The skirt and bodice of a small princess who turns on top of a musical box and is folded down by its lid. Heights are from the ledge she stands over; everything is centred on her turning axis.

- She is carried by a spring stem, 3.95 mm thick, which ends 38.5 mm up and is glued in.
- Folding bends the stem, which then loads its seat with about 10 N mm.
- Her upper body is a separate piece. Its flat underside, 5.8 x 3.8 mm, sits 44.5 mm up, with a 4 mm long peg below it, tapering from 2.3 to 2.16 mm.
- An eyelet round the stem, 16.5 mm across, stands 1.3 mm above the ledge and must stay clear.
- Keep within 20 mm of the axis.
- Light, since the stem must hold her upright.
- A full, pleated dress with bows, painted. 50,000 a year.

The dress should look full but weigh little, so I mould it hollow in ABS and paint it. The hem is about 34.6 mm across and hangs 15.5 mm above the ledge, well clear of the eyelet.

Inside, a boss takes the stem in a socket 4.05 mm wide and 8 mm deep. The 10 N mm from folding then becomes a pair of forces of only about 1.3 N. A tapered hole in the top takes the body's peg and is 0.7 mm deeper than the peg is long, which leaves room for glue.

The overskirt ends in a hem that stands 0.9 mm out over the underskirt. A mould opening straight along the axis would lock there, so the outside is formed by slides that part sideways. That also frees the two bows on the front. There are 12 pleats, which swing only 3% of the radius either way, about 1 mm from crest to valley at the hem, because deeper ones would catch on the slides.

The model, in FreeCAD:

```python
"""Gown. Heights are from the hem, which hangs 15.5 mm above the ledge; the front faces -Y."""

from math import cos, pi, radians, sin
import FreeCAD as App
import Part
from FreeCAD import Vector

WAIST = 23.5
BUST = 29
SOCKET = (15, 23)
PEG_R = 1.15
PEG_L = 4
FOLDS, FOLD_DEPTH = 12, 0.03  # swing either way, as a share of the radius; deeper folds would lock the split mould
UNDERSKIRT = [(0, 16.8), (7, 13.6)]  # height, radius
OVERSKIRT = [(7, 14.5), (9.5, 14.1), (13, 12.4), (17.5, 9.3), (21, 6), (WAIST, 3.3)]
BOW = [(0, -0.4), (0.3, -1.2), (0.9, -1.1), (0.5, -0.2), (1, -0.1), (1, 0.6), (0.6, 0.7), (0, 0.4)]  # its right half
BOWS, BOW_RELIEF = [(-9, 11.5, 1.8), (0, WAIST + 0.3, 1.6)], 0.5  # x, height, half width
STEM_WIRE = 0.65
STEM_R = 1.65
STEM_SEAT = STEM_R + STEM_WIRE / 2 + 0.05


def polar(r, angle):
    return r * cos(radians(angle)), r * sin(radians(angle))


def outline_face(points):
    """A face in the XZ plane from its (x, z) outline."""
    corners = [Vector(x, 0, z) for x, z in points]
    return Part.Face(Part.makePolygon(corners + corners[:1]))


def turned(*points):
    """A solid of revolution about z from its (radius, z) outline."""
    return outline_face(points).revolve(Vector(0, 0, 0), Vector(0, 0, 1), 360)


def skirt(rows):
    """A folded skirt lofted through its (height, radius) rows."""
    wires = []
    for z, r in rows:
        points = [polar(r * (1 + FOLD_DEPTH * cos(k * pi / 2)), 90 + k * 90 / FOLDS) for k in range(4 * FOLDS)]
        curve = Part.BSplineCurve()
        curve.interpolate(Points=[Vector(x, y, z) for x, y in points], PeriodicFlag=True)
        wires.append(Part.Wire(curve.toShape()))
    return Part.makeLoft(wires, True, False, False, 8)  # solid, smooth, open, up to degree 8


GOWN_BORE = [(15.2, 0), (12.1, 7), (11.7, 10), (10.4, 13), (7.4, 17.5), (4.8, 20), (3.4, 20), (3.2, SOCKET[0]), (STEM_SEAT, SOCKET[0]), (STEM_SEAT, SOCKET[1])]

waist_wire = Part.Wire(Part.Ellipse(Vector(0, 0, WAIST), 3.1, 2.45).toShape())
bust_wire = Part.Wire(Part.Ellipse(Vector(0, 0, BUST), 3, 2.3).toShape())
bodice = Part.makeLoft([waist_wire, bust_wire], True)
gown = skirt(UNDERSKIRT).fuse(skirt(OVERSKIRT)).fuse(bodice)

raised = gown.translated(Vector(0, -BOW_RELIEF, 0))
bows = []
for x, z, size in BOWS:
    outline = BOW + [(-u, v) for u, v in BOW[-2:0:-1]]
    face = outline_face([(x + size * u, z + size * v) for u, v in outline])
    bows.append(face.extrude(Vector(0, -UNDERSKIRT[0][1], 0)).common(raised))

peg_bottom = BUST - PEG_L - 0.7
peg_hole = turned((0, peg_bottom), (PEG_R - 0.05, peg_bottom), (PEG_R + 0.05, BUST), (0, BUST))

result = (
    gown.multiFuse(bows)
    .cut(turned(*GOWN_BORE, (0, SOCKET[1]), (0, 0)))
    .cut(peg_hole)
    .removeSplitter()
)
Part.show(result)
```
